A toy drone's arm must click into place open and folded. This spring does the clicking. Datum: the arm's hinge axis, with x along the spring and y from the axis through the point where it presses. Millimetres.

- The hub has radius 4.7 and two notches, 2.2 wide at the rim, with 25° flanks and a floor 3.4 from the axis. Their edges are rounded 0.5. At rest the notch stands 4.5° past the y axis, toward −x with the arm open and toward +x with it folded. There the spring should bear on a flank, its tip about 3.8 from the axis.
- A hollow ABS post with 1 mm walls stands at (17.5, 7). Where the spring sits down it is 6.4 × 4.4 with 1 mm corners, and it narrows upward by 0.6° a side. Room in height is 4.65.
- Resting, it must hold the arm against 9 mN·m from the rotor.
- Letting go should take 2 to 3 N at the rotor, 37.5 from the axis.
- Two elbows on each craft are mirror images of the other two.
- Need: 400,000 a year.

The tip has to climb from the notch to the hub's crest, about 1.2 mm from its free position, on a leaf only 12 mm long. Acetal takes that strain repeatedly and slides well on the hub, and at this volume it is moulded complete with tooth and eye.

A leaf of even thickness would work hardest at its root. This one tapers from 2.9 mm there to 1.25 mm at the tooth, so it bends evenly. With an estimated 13 N on the crest and a height of 4.5 mm, stress peaks near 27 MPa some two thirds of the way to the root, about 1 % strain. That counts on the eye and the hollow post giving about as much as the leaf does: on a rigid post it would be some 25 N and 1.8 %. The pull at the rotor rises with this force, so measure it on the first mouldings.

The tooth is moulded 0.3 mm further in than it sits, which leaves about 3 N at rest. Its flanks differ, 60° and 38°, and its tip has a 0.5 mm radius.

The eye has 1.2 mm walls. It is 0.09 mm tight at the foot of the post's taper and just slips over its top. Both faces are alike about mid-height, so the same piece turned over fits the mirrored elbows.

The model, in build123d:

```python
"""Detent spring."""

from functools import cache
from math import atan2, copysign, cos, pi, radians, sin, tan
from build123d import *

DRAFT = 1.0
CUT = Mode.SUBTRACT
DIAGONAL, ARM_LENGTH, ARM_ANGLE = 200, 37.5, 34
FOLD = 90 + ARM_ANGLE
ROTOR_XY = DIAGONAL / 2 * cos(radians(45))
PIVOT_X, PIVOT_Y = ROTOR_XY - ARM_LENGTH * cos(radians(ARM_ANGLE)), ROTOR_XY - ARM_LENGTH * sin(radians(ARM_ANGLE))
CORNERS = {"front right": (1, 1), "front left": (-1, 1), "rear left": (-1, -1), "rear right": (1, -1)}
LEAF_ANGLE, LEAF_HEIGHT = 90 + FOLD / 2, 4.5  # degrees from the open arm's direction to the spring's x; height
TOOTH = (0.3, 3.55)
TOOTH_R = 0.5
TOOTH_FLANKS = (60, 38)
LEAF_PRELOAD = 0.3
LEAF_FACE, LEAF_ROOT, LEAF_TIP_T, LEAF_ROOT_T = 4.95, 12.5, 1.25, 2.9
EYE, EYE_POST, EYE_WALL, EYE_PRESS = (17.5, 7), (6.4, 4.4), 1.15, 0.09


def slope(angle):
    return tan(radians(angle))


def polar(r, angle, z=0):
    return Vector(r * cos(angle), r * sin(angle), z)


def turned(x, y, angle):
    return tuple(Vector(x, y).rotate(Axis.Z, angle))[:2]


def closed(runs):
    """The face inside a chain of points and three-point arcs, joined by straight lines."""
    edges = []
    for run, after in zip(runs, runs[1:] + runs[:1]):
        if len(run) == 3:
            edges.append(Edge.make_three_point_arc(*run))
        edges.append(Edge.make_line(run[-1], after[0]))
    return Face(Wire(edges))


def rounded(corners, least=0.3):
    """A plan from corners (x, y, radius); it gives its sketch at any height and inset, with no radius under the least."""
    if sum(a[0] * b[1] - b[0] * a[1] for a, b in zip(corners, corners[1:] + corners[:1])) < 0:
        corners = corners[::-1]

    def sketch(z, inset=0):
        runs = []
        for (x0, y0, _), (x, y, r), (x1, y1, _) in zip(corners[-1:] + corners, corners, corners[1:] + corners[:1]):
            before = atan2(y - y0, x - x0)
            turn = (atan2(y1 - y, x1 - x) - before + pi) % (2 * pi) - pi
            inward = before + turn / 2 + pi / 2
            corner = Vector(x, y, z) + polar(inset / cos(turn / 2), inward)
            radius = copysign(max(r - inset * copysign(1, turn), least), turn)
            centre = corner + polar(radius / cos(turn / 2), inward)
            runs.append([centre - polar(radius, inward + k * turn / 2) for k in (-1, 0, 1)] if r else [corner])
        return closed(runs)
    return sketch


def drafted(plan, z0, z1, inset=0, draft=DRAFT, mode=Mode.ADD):
    """The plan, raised or sunk from z0 to z1 and narrowing on its way."""
    return loft([plan(z0, inset), plan(z1, inset + abs(z1 - z0) * slope(draft))], ruled=True, mode=mode)


def on_root(corner, u, v=0):
    """Where a point of an elbow lies in plan."""
    c, s = cos(radians(ARM_ANGLE)), sin(radians(ARM_ANGLE))
    return corner[0] * (PIVOT_X + u * c + v * s), corner[1] * (PIVOT_Y + u * s - v * c)


def eye_plan(corner=None):
    """The post that a detent's leaf is pressed on: at an elbow, or in the leaf's own place."""
    points = [(EYE[0] + sx * EYE_POST[0] / 2, EYE[1] + sy * EYE_POST[1] / 2) for sx, sy in CORNERS.values()]
    return rounded([(*(on_root(corner, *turned(*p, LEAF_ANGLE)) if corner else p), 1) for p in points])


@cache
def make_detent_spring():
    """A tapered leaf with an eye. Origin: the elbow's axis at the leaf's middle; turned over, it serves the other hand.
    It is drawn as moulded, with its tooth as far into the hub as it is bent when fitted"""
    (x, tip), face = (TOOTH[0], TOOTH[1] - LEAF_PRELOAD), LEAF_FACE - LEAF_PRELOAD
    steep, gentle = (slope(flank) for flank in TOOTH_FLANKS)
    start, end = EYE[0] - EYE_POST[0] / 2, EYE[0] + EYE_POST[0] / 2 + EYE_WALL
    near, far = (EYE[1] + s * (EYE_POST[1] / 2 + EYE_WALL) for s in (-1, 1))
    plan = rounded([(x, tip, TOOTH_R), (x + (face - tip) / steep, face, 0.4), (LEAF_ROOT, LEAF_FACE, 2), (start + 0.2, near, 2), (end, near, 2), (end, far, 2),
                    (start, far, 2), (LEAF_ROOT, LEAF_FACE + LEAF_ROOT_T, 2), (x + 0.9, face + LEAF_TIP_T, 1), (x - 1, tip + 2, 0.5), (x - 1.35, tip + 1.35 * gentle, 0.4)])
    with BuildPart() as leaf:
        for s in (1, -1):
            drafted(plan, 0, s * LEAF_HEIGHT / 2, draft=0.6)
        drafted(eye_plan(), -LEAF_HEIGHT / 2, LEAF_HEIGHT / 2, EYE_PRESS / 2, 0, CUT)
    return leaf.part


result = make_detent_spring()
```
